- Fixed guide for the sideways slide of an instrument's touchscreen.
- Datum: centre of the flat plastic face, 2.5 mm thick, that it hangs under. The face has 4.5 mm holes for M4 at -71, 0 and +71 mm along the slide.
- A slider 48 mm long travels 59 mm each way.
- Four rollers, 3 mm wide, press up-facing tracks 7.5 mm below the datum, centred 8.2 mm either side of the axis. Four more, 7 mm in diameter, stand upright with their axes 7.53 mm either side.
- A sprung plastic shoe, 12 mm wide, presses up with 70 N on a face 11 mm below the datum. Nothing may project there.
- The slider's opening is 20.3 mm wide at its narrowest.
- A stop block goes on each end, held by one M3 screw 5 mm below the datum.
- Dry, indoors; 3,000 a year.

The rollers and shoe describe an upside-down T: a flange for the first four rollers and a stem between the upright ones. A constant section like that suits extrusion in 6063-T6. The tracks are then milled, since an extruded face is too uneven for rollers, and hard anodised 25 µm deep against wear.

The flange is 20 mm wide and 3.5 mm thick, so the rollers' outer edges at 9.7 mm stay on it. The stem is 8 mm wide, which leaves 0.03 mm at each upright roller. Length is the slider plus its travel: 48 + 118 = 166 mm.

Three M4 screws come up through the stem. Their heads sink into counterbores 8 mm wide and 2.4 mm deep, just below the face where the shoe runs. Each end has an M3 thread 7 mm deep for its stop block. The drilled hole stops about 1 mm short of the outer M4 hole.

The part in build123d (millimetres):

```python
"""Lower rail. Its origin is the centre of the face where the shoe runs, 11 mm below the brief's datum; x runs along the slide, z up."""

import math
from build123d import *

RIM_UNDER = 11
RAIL_W, RAIL_FLANGE, RAIL_STEM, RAIL_H, RAIL_SEAT = 20, 3.5, 8, RIM_UNDER, 2.4
LOWER_L = 166
LOWER_SCREWS = (-71, 0, 71)
BLOCK_Z = 6
FLIP = Rot(180, 0, 0)
SIDES = [Rot(0, 0, 0), Rot(0, 0, 180)]


def tan(degrees):
    return math.tan(math.radians(degrees))


def pin(d, z0, z1, at=(0, 0), taper=0):
    """A round of that size at z0, which narrows toward z1."""
    h = abs(z1 - z0)
    solid = Solid.make_cone(d / 2, d / 2 - h * tan(taper), h) if taper else Solid.make_cylinder(d / 2, h)
    return Pos(*at, z0) * Rot(180 * (z1 < z0), 0, 0) * solid


def drilled(d, z0, z1, at=(0, 0)):
    """A blind hole from z0 to z1, which ends in the drill's point."""
    h = abs(z1 - z0)
    return Pos(*at, z0) * Rot(180 * (z1 < z0), 0, 0) * turned((0, 0), (d / 2, 0), (d / 2, h), (0, h + d / 2 / tan(59)))


def turned(*profile):
    with BuildPart() as part:
        with BuildSketch(Plane.XZ):
            Polygon(*profile, align=None)
        revolve()
    return part.part


def rail_section(play=0, more=0):
    """With that play all round, and more on the milled faces that the rollers run on."""
    x, stem, top = RAIL_W / 2 + play, RAIL_STEM / 2 + play + more, RAIL_FLANGE + play + more
    with BuildSketch() as section:
        Polygon((-x, -play), (x, -play), (x, top), (stem, top), (stem, RAIL_H), (-stem, RAIL_H), (-stem, top), (-x, top), align=None)
        fillet(section.vertices() if play or more else section.vertices().group_by(Axis.Y)[0], 0.4)
    return section.sketch


def rail(length, screws):
    with BuildPart() as part:
        with BuildSketch(Plane.YZ):
            add(rail_section())
        extrude(amount=length / 2, both=True)
        with Locations(*[Pos(x, 0, 0) * FLIP for x in screws]):
            CounterBoreHole(2.25, 4, RAIL_SEAT)
    return part.part


with BuildPart() as part:
    add(rail(LOWER_L, LOWER_SCREWS))
    with Locations(*[side * Pos(LOWER_L / 2, 0, BLOCK_Z) * Rot(0, 90, 0) for side in SIDES]):
        add([pin(3, 0, -7), drilled(2.5, 0, -8)], mode=Mode.SUBTRACT)  # M3

result = part.part
```
